This part keeps spray and fingers away from a radar antenna that turns at 900 rpm on top of a drone's nose. The radar looks out through it, all the way round.

Requirements, with heights from the shoulder that it rests on:

- The shoulder is 80 mm across. Inside it stands a centring lip, 75.8 mm across and 6 mm high.
- The turning antenna sweeps a circle 61 mm across and reaches a height of 82.
- The wall must disturb the radar's beam as little and as evenly as possible.
- It meets sun, rain, hosing, spray chemicals and the odd branch.
- 20,000 are needed a year.

Metal and conductive fillers would block the beam, and glass fibre would make the wall uneven to it. I use plain unfilled ASA, which also stands up to sunlight.

An even wall matters most, so the dome is a simple shell, 2 mm thick everywhere, with no ribs, bosses or screw holes. That is why it is glued and not screwed. The open end is 80 mm outside, flush with the shoulder, and 76 mm inside, which leaves 0.1 mm a side round the lip.

It is 93 mm high. The inside ends at 91, 9 mm above the antenna. The sides lean in by 1° so that it leaves the mould. Near the antenna's top the inside is still about 73 mm across, 6 mm clear all round. The top edge has a 7 mm radius, which sheds water and glances off branches. How much the wall weakens the beam is still to be measured.

The model, in FreeCAD:

```python
"""Radar dome."""

import math

import FreeCAD as App
import Part
from FreeCAD import Vector

RADAR_DECK = 119
RADAR_TOP = 212
RADAR_D = 80

DRAFT = math.radians(1)
WALL = 2


def drafted_dome(r, h, rounding):
    """A drafted round body on z = 0, where it has radius r, with its top edge rounded."""
    body = Part.makeCone(r, r - h * math.tan(DRAFT), h)
    top_edge = [e for e in body.Edges if e.BoundBox.ZMin > h - 0.01]
    return body.makeFillet(rounding, top_edge)


high = RADAR_TOP - RADAR_DECK
outer = drafted_dome(RADAR_D / 2, high, 7)
# the wall is measured square to the drafted side
inner = drafted_dome(RADAR_D / 2 - WALL / math.cos(DRAFT), high - WALL, 7 - WALL)
dome = outer.cut(inner)

result = dome
Part.show(result)
```
